- The hinge-side wall of a battery box, 200 wide, 410 long and 175 high outside. Datum: the box's underside, at mid-length.
- Floor and opposite wall are one folded sheet, 1.5 thick, with a ledge along the top. The shop's press brake cannot fold this fourth face as well: the trough would strike its ram.
- Two friction hinges, 1.2 N m each, sit on the outside at 90 either side of the middle. Each has two M4 holes, 30 apart, 155 up. The leaf that carries the door is 1.5 thick and passes over this wall, its top flush with the box's top edge.
- An M20 cable gland passes through, 135 behind the middle and 150 up.
- The hinge screws must go in from outside, with no loose nut behind.

As the brake cannot reach this face, I make it a separate flat panel and weld it to the floor and end walls. It needs no bends, only a laser-cut outline: 410 long and 172 high, so it stands on the 1.5 floor and stops 1.5 below the box's top edge.

The material is 1.5 mm DC01, the same as the folded sheet, so the thin seams heat evenly on both sides. That is too thin for an M4 thread. The four hinge holes are therefore 5.4, to take clinch nuts pressed in from the inside, and the screws go in from outside with nothing to hold behind.

The gland's hole is 20.3, which clears its M20 thread; its centre is 30 from the nearest hinge hole, so the gland's nut and the clinch nut do not touch. The panel is powder coated with the welded box.

The part in CadQuery (millimetres):

```python
"""Battery box side, drawn flat: x runs forward from mid-length, y up from the box's underside, and z = 0 is the inner face."""

import cadquery as cq

SIDES = (-1, 1)
CLINCH = {3: (4.2, 6.3, 1.5), 4: (5.4, 7.9, 2), 5: (6.4, 8.7, 2), 6: (8.7, 11, 4)}  # shank, body, height
CABLE_GLAND_D = 20
BAT_L = 410
BAT_H = 175
BAT_T = 1.5
HINGE_R = 3
HINGE_HOLE = 17
HINGE_SCREWS = 30
HINGE_Y = 90
HINGE_Z = BAT_H - HINGE_R
HINGE_FIXINGS = [s * HINGE_Y + k * HINGE_SCREWS / 2 for s in SIDES for k in SIDES]
BAT_GLAND_AT = (-135, 150)

result = (
    cq.Workplane("XY")
    .center(0, BAT_H / 2)
    .rect(BAT_L, BAT_H - 2 * BAT_T)
    .center(0, -BAT_H / 2)
    .pushPoints([(y, HINGE_Z - HINGE_HOLE) for y in HINGE_FIXINGS])
    .circle(CLINCH[4][0] / 2)
    .pushPoints([BAT_GLAND_AT])
    .circle((CABLE_GLAND_D + 0.3) / 2)
    .extrude(BAT_T)
)
```
